A latch passes through a painted steel door, and hose water must not follow it in. We need the seal between the latch's bezel and the door's outer face, 4,000 a year.

On the latch axis, the bezel's flat underside is 28 mm in diameter. A round shoulder, 24 mm in diameter, stands out from it and lands on the door, which fixes the gap for the seal at 1.15 mm. The nut behind the door can't close it further.

No more than 1 mm should show beyond the bezel. Expect oil mist as well as water. The seal is slipped on by hand before the latch goes into the door, and it stays still in use.

Oil mist points to nitrile rubber. The gap is fixed at 1.15 mm, so thickness alone sets the squeeze: 1.5 mm sheet gives (1.5 − 1.15) / 1.5 = 23%, enough to follow the paint. Rubber keeps its volume, so it swells about 0.55 mm past the bezel.

The ring is 24 mm inside, so the shoulder centres it, and 28 mm outside, level with the bezel's edge when free. That leaves a 2 mm web. It is narrow, but it is held flat between two faces and doesn't move.

A flat ring of even thickness needs no mould. A steel-rule die cuts it from stock sheet, which suits a few thousand a year and costs little in tooling.

The model, in build123d:

```python
"""Flat seal."""

from build123d import *

BEZEL_D = 28
SEAL_T = 1.5
SHOULDER_D = 24

with BuildPart() as seal:
    with BuildSketch():
        Circle(BEZEL_D / 2)
        Circle(SHOULDER_D / 2, mode=Mode.SUBTRACT)
    extrude(amount=SEAL_T)

result = seal.part
```
